The foot end of a home care bed is closed by a board that should pass for bedroom furniture and keep the mattress and bedding in place. From the middle of its lower edge, the outer faces of the bed's side panels are 500 mm to each side, the panels are 150 mm tall, and the mattress top is 245 mm up. Two upright steel brackets, 50 mm wide, hold it by M8 bolts 391.5 mm either side of the middle, at heights of 17 and 113 mm. People lean on its top edge with up to 500 N along the bed, it is wiped with a damp cloth, and 2,000 are made a year.

Beech-faced plywood gives the furniture look and holds well around bolts. The board is 25 mm thick and 1,000 mm wide, so that it covers the ends of both side panels.

It is 410 mm tall at the sides, 165 mm above the mattress, and rises in an arch to 468 mm in the middle. The top corners are rounded to 40 mm.

A push of 500 N at the top bends it over the upper bolts with 178 N·m. If only the 100 mm of width over the two brackets worked, less the bolt holes, the stress would be about 20 MPa, which plywood stands.

A CNC router cuts the outline and the four 8.5 mm through holes from one side. The edges are rounded to 2 mm from both faces and varnished with the rest, so no edge band can lift when it is wiped.

The part in CadQuery (millimetres):

```python
"""Foot board."""

import cadquery as cq

SIDES = (-1, 1)
FRAME_TUBE = (25, 50, 2)
PLATE = 5
FRAME_Y = 445
FRAME_IN = FRAME_Y - FRAME_TUBE[0]
WIDTH = 1000
BOARD_T = 25
BOARD_Z = 360
BOARD_H, ARCH, BOARD_R = {-1: 490, 1: 410}, 58, 40
EDGE_R = 2  # the edges of the beech-faced boards are rounded and varnished instead of banded
PILOT_D = 8.5
ANGLE_Z = 425
ANGLE_Y = FRAME_IN - PLATE - 1.5
ANGLE_BOLT, ANGLE_BOLTS_Z = 22, (-48, 48)
BOARD_HOLES = [(s * (ANGLE_Y - ANGLE_BOLT), ANGLE_Z + z - BOARD_Z) for s in SIDES for z in ANGLE_BOLTS_Z]
height = BOARD_H[1]

result = (
    cq.Workplane("XY")
    .moveTo(-WIDTH / 2, 0)
    .lineTo(WIDTH / 2, 0)
    .lineTo(WIDTH / 2, height)
    .threePointArc((0, height + ARCH), (-WIDTH / 2, height))
    .close()
    .extrude(-BOARD_T)
    .edges("|Z").edges(">Y").fillet(BOARD_R)
    .edges("|Z").edges("<Y").fillet(EDGE_R + 1)
    .faces("|Z").edges().fillet(EDGE_R)
    .faces(">Z").workplane(origin=(0, 0, 0))
    .pushPoints(BOARD_HOLES)
    .hole(PILOT_D)
)
```
